On each side of a racing quadcopter's tilting camera, this part sets the view at 0, 20, 40 or 60 degrees up and stops it at both ends. Taking the pivot as datum, the camera's side has an M2 thread there and a 2 mm pin, 0.8 mm long, at 5.5 mm radius and 70 degrees above the rearward line; a fixed cheek stands 1.4 mm from the camera's side, closing to 1.27 mm at 12 mm below the pivot, and carries a sprung 2.5 mm ball, pushing with 5 to 10 N, at 9.5 mm radius and 20 degrees below the rearward line. A fixed ledge between 0.7 and 3.7 mm ahead of the pivot rises from a floor 12 mm below it to 8.4 mm radius; the camera's rear goes down as its view goes up, and 6,000 parts are needed a year.

Everything happens in one plane inside a 1.27 mm gap, so a flat laser-cut part of 1.21 mm does it. Stainless 304 resists wear from the ball and needs no coating.

Four 1.9 mm holes lie at 9.5 mm radius, 20 degrees apart. The ball sinks 0.44 mm into one, so it never touches the camera. At 5 N its edge contact resists with 5 × 1.17 × 9.5 = 56 N mm. Between holes 1.4 mm of metal remains.

A 2.2 mm hole takes the pivot screw and a 2.1 mm hole the camera's pin, which makes the plate turn with the camera. The hub, 8.1 mm in radius, passes over the ledge. A fan of 11.7 mm radius carries the holes, and its lower edge meets the ledge's rear face at 60 degrees. An ear of 11 mm radius meets the front face at level.

The part in CadQuery (millimetres):

```python
"""Index plate."""

import math
import cadquery as cq

TILT = 60
TILT_STEP = 20
INDEX_T, INDEX_R, INDEX_HUB, EAR_R, DETENT_R, DETENT_ANGLE, DETENT_D = 1.21, 11.7, 8.1, 11, 9.5, -20, 1.9
KEY_R, KEY_ANGLE, PIN_D = 5.5, 70, 2
LEDGE = (-3.7, -0.7)  # the two faces of the tilt's stop, ahead of the pivot


def polar(r, angle):
    return r * math.cos(math.radians(angle)), r * math.sin(math.radians(angle))


def oblong(a0, a1, b0, b1):
    return [(a0, b0), (a1, b0), (a1, b1), (a0, b1)]


INDEX_HOLES = [(*polar(DETENT_R, DETENT_ANGLE + tilt), DETENT_D) for tilt in range(0, TILT + 1, TILT_STEP)] + [(0, 0, 2.2), (*polar(KEY_R, KEY_ANGLE), PIN_D + 0.1)]

# a fan with the detents, whose lower edge meets the ledge at full tilt
sector = (
    cq.Workplane("XY")
    .polyline([(LEDGE[1], 0), (LEDGE[1], -20), (20, -20), polar(20, DETENT_ANGLE + 14)])
    .close()
    .extrude(INDEX_T)
    .rotate((0, 0, 0), (0, 0, 1), TILT)
)
fan = cq.Workplane("XY").circle(INDEX_R).extrude(INDEX_T).intersect(sector)

# an ear that meets it with the camera level
strip = cq.Workplane("XY").polyline(oblong(LEDGE[0] - 3, LEDGE[0], -20, 0)).close().extrude(INDEX_T)
ear = cq.Workplane("XY").circle(EAR_R).extrude(INDEX_T).intersect(strip)

plate = cq.Workplane("XY").circle(INDEX_HUB).extrude(INDEX_T).union(fan).union(ear)
plate = (
    plate.edges("|Z")
    .filter(lambda e: math.hypot(e.Center().x, e.Center().y) > INDEX_HUB - 0.1 and e.Center().y > 1)
    .fillet(1)
)

for x, y, d in INDEX_HOLES:
    plate = plate.cut(cq.Workplane("XY").moveTo(x, y).circle(d / 2).extrude(INDEX_T))

result = plate
```
